Electronics sit on a steel deck above the chamber of a vacuum oven. This part keeps the chamber's heat away from that deck.

- Below: three ribs across the chamber, 105 mm apart, their tops level. The last is 180 mm in front of the rear insulation. Chamber walls reach 220 °C.
- Above: nuts and screw ends under the deck, 63 mm over the ribs.
- It closes the space between side insulation 342 mm apart, and between front and rear insulation 473.8 mm apart.
- Three services pass down through it. From the chamber's centreline and the rear insulation's face: power wires 120 mm left, 30 mm forward; sensor leads and a 6 mm thermostat phial 50 mm left, 30 mm forward; a 6.35 mm vacuum tube 35 mm right, 51 mm forward.
- It slides in from behind before the services are fitted.
- The shop stocks no glass wool.
- Make 400 a year.

This is a plain slab of ceramic fibre board, 342 × 473.8 mm, cut with a band knife so that its edges butt on the insulation round it. The board withstands the wall's 220 °C. It is also stiff enough to lie across the ribs and reach past the last one over the wiring space, where soft wool would sag.

I make it 56 mm thick. That leaves 7 mm under the deck's screw ends, so it slides in from behind without catching. Taking 0.07 W/m·K for the board, about 0.07 × 0.162 m² × 150 K / 0.056 m = 30 W passes through it.

The services go through three pierced holes, not slots from the rear edge, which would leave open paths for heat. All three are 8 mm, so one tool makes them. That passes the 6 mm phial, and leaves the 6.35 mm tube 0.8 mm all round as it drops in from above.

CAD program (CadQuery, mm):

```python
"""Top batt. Pierced under each of the deck's three grommets, which pass the services.

x = 0 is the chamber's centreline and z = 0 the ribs' tops. y runs rearward from the cabinet's front; the rear insulation's face is at y = 500.
"""

import cadquery as cq

SHEET = 1.2
RIM_Y = -10
CHAMBER_L = 440
END_T = 6
END_Y = RIM_Y + CHAMBER_L + END_T
PILLAR_L = 25
COLLAR_Y = SHEET + PILLAR_L
BATT = 56
BATT_X = 171
BATT_TO = 500
BATT_HOLE = 8
GAUGE_X = 35
ELBOW_OUT = 13
RISER_Y = END_Y + ELBOW_OUT
GROMMETS = [(-120, 470), (-50, 470), (GAUGE_X, RISER_Y)]


wool = (
    cq.Workplane("XY")
    .center(0, (COLLAR_Y + BATT_TO) / 2)
    .rect(2 * BATT_X, BATT_TO - COLLAR_Y)
    .extrude(BATT)
)
holes = cq.Workplane("XY").pushPoints(GROMMETS).circle(BATT_HOLE / 2).extrude(BATT)

result = wool.cut(holes)
```
